Two posts stand at the rear of a racing quadcopter's deck and carry its top plate, whose underside sits 25 mm above the deck. From the deck up, an M3 screw enters each post by 5 mm through a 3.2 mm hole and is tightened to 0.9 N m, which clamps with 1.5 kN, while the post is held by hand; from the top, an M3 screw enters by up to 6 mm. A soft antenna holder slides down over both posts on sleeves with a 4.8 mm bore, narrowed at the top by ribs that touch a 4.3 mm circle. The frame flies outdoors and every gram counts; we need 1,000 posts a year.

Length and threads follow from the neighbours. What is left to settle is the diameter, the foot and the grip. At 4.6 mm across, the post slides freely in the 4.8 mm sleeves, and the ribs press 0.15 mm on it.

The foot is the tight spot. With a chamfer of only 0.15 mm it bears on a ring from 3.2 to 4.3 mm, or 6.5 mm². The clamp force gives 1,500 / 6.5 = 230 MPa, which 7075-T6 carries at a third of steel's weight.

Each end is tapped 7 mm deep in a hole drilled to 9 mm, so neither screw bottoms. About 5.5 mm in the middle stays solid. The post is turned from a sawn length, worked from each end and anodised. A fine knurl, specified for the lathe rather than drawn, gives the fingers a hold.

CAD program (CadQuery, mm):

```python
"""Rear standoff. Knurled, and tapped M3 at both ends."""

import math
import cadquery as cq

STANDOFF_D = 4.6
REAR_STANDOFF = 25  # inside the holder's sleeves
STANDOFF_CHAMFER = 0.15  # small, since the foot bears the screw's 1.5 kN
THREAD = 3
TAP_DRILL = 2.5
THREAD_DEPTH, DRILL_DEPTH = 7, 9  # at each end of a rear standoff
DRILL_POINT = TAP_DRILL / 2 / math.tan(math.radians(118 / 2))

post = (
    cq.Workplane("XY")
    .circle(STANDOFF_D / 2)
    .extrude(REAR_STANDOFF)
    .edges("%CIRCLE")
    .chamfer(STANDOFF_CHAMFER)
)
for end in (cq.Plane.named("XZ"), cq.Plane((0, 0, REAR_STANDOFF), xDir=(1, 0, 0), normal=(0, 1, 0))):
    bore = (
        cq.Workplane(end)
        .polyline([
            (0, 0),
            (THREAD / 2, 0),
            (THREAD / 2, THREAD_DEPTH),
            (TAP_DRILL / 2, THREAD_DEPTH),
            (TAP_DRILL / 2, DRILL_DEPTH),
            (0, DRILL_DEPTH + DRILL_POINT),
        ])
        .close()
        .revolve(360, (0, 0, 0), (0, 1, 0))
    )
    post = post.cut(bore)

result = post
```
